- One half of an up/down key pair on a control panel, pressed through a clear film. Both halves are the same part, one turned half round; 40,000 a year.
- Datum: middle of the pair, on the inner face of the 2 mm cover; z toward the finger.
- Cover opening shared by the pair: straight sides at x ±11.5, 10.6 up and down, joined by arcs that crown at y ±13.5.
- The film's underside is at z 1.85.
- Each key works a switch at y 6.5: plunger 3.5 diameter, top at z -0.5, travel 0.5, 2.5 N. Its 6 x 6 body reaches z -2. Switches may come out a little tall.
- Hidden edges of neighbouring keys start at x ±12.3.
- The key must not fall out forwards before the film is on.

A finger has only 0.5 mm of travel to feel, so the cap should fill the space between film and plunger without play. Its top lies at z 1.85, against the film, and a 2 mm stem inside meets the plunger at z -0.5.

I mould it in flame-retardant PC-ABS as a hollow cap with 1.5 mm walls and 1° draft. The outline is half a barrel, 22.6 mm wide with its crown at 13.3, which leaves 0.2 mm to the cover. The flat side stops 0.2 mm short of the middle, so the two keys pass each other with 0.4 mm between them.

A flange 0.7 mm wide and 1 mm thick keeps the cap behind the cover. It stands 0.4 mm clear of the inner face, so a tall switch lifts the cap a little instead of being held down. The flange also hides the gate. A 0.3 mm chamfer softens the top edge under the film.

The part in build123d (millimetres):

```python
"""Arrow key."""

from build123d import *

DRAFT = 0.5
PLAY = 0.2
FACE_Z = 181.5
DISPLAY_TOP_Z = 174
COVER_WALL = 2
OVERLAY_T = 0.15
KEY_WALL = 1.5
KEY_FLOAT = 0.4
KEY_FLANGE = 0.7
KEY_BACK = -KEY_FLOAT - 1
ARROW_W, ARROW_SIDE, ARROW_CROWN, ARROW_STEM_Y = 22.6, 10.5, 13.3, 6.5
SWITCH_H = 5
CEILING_Z = FACE_Z - COVER_WALL
CENTRE = ((0, 0),)


def pad(start, end, size, spots=CENTRE, taper=DRAFT, plane=Plane.XY, mode=Mode.ADD):
    """Sketches a rectangle or a diameter at each spot on level start, and extrudes it to level end, narrowing by taper."""
    with BuildPart(mode=Mode.PRIVATE) as feature:
        with BuildSketch():
            Rectangle(*size) if isinstance(size, tuple) else Circle(size / 2)
        extrude(amount=abs(end - start), taper=taper)
    way = Rot(180 if end < start else 0, 0, 0)
    with Locations(*[plane.location * Pos(x, y, start) * way for x, y in spots]):
        add(feature.part, mode=mode)


def arrows_outline(grow=0):
    """The barrel that the up and down keys fill together."""
    x, y, crown = ARROW_W / 2 + grow, ARROW_SIDE + 0.6 * grow, ARROW_CROWN + grow
    with BuildSketch() as outline:
        with BuildLine():
            for side in (1, -1):
                Line((side * x, -side * y), (side * x, side * y))
                ThreePointArc((side * x, side * y), (0, side * crown), (-side * x, side * y))
        make_face()
    return outline.sketch


outline = arrows_outline
stem_y = ARROW_STEM_Y
halved = True

top = COVER_WALL - OVERLAY_T
with BuildPart() as key:
    for grow, start, end, mode in ((KEY_FLANGE, KEY_BACK, -KEY_FLOAT, Mode.ADD), (0, -KEY_FLOAT, top, Mode.ADD),
                                   (-KEY_WALL, KEY_BACK, top - KEY_WALL, Mode.SUBTRACT)):
        with BuildSketch(Plane.XY.offset(start)):
            add(outline(grow))
            if halved:
                with Locations((0, PLAY - min(grow, 0))):
                    Rectangle(2 * ARROW_W, ARROW_W, align=(Align.CENTER, Align.MAX), mode=Mode.SUBTRACT)
        extrude(amount=end - start, taper=1, mode=mode)
    chamfer(key.faces().sort_by(Axis.Z)[-1].edges(), 0.3)
    pad(top - KEY_WALL, DISPLAY_TOP_Z + SWITCH_H - CEILING_Z, 2, [(0, stem_y)])

result = key.part
```
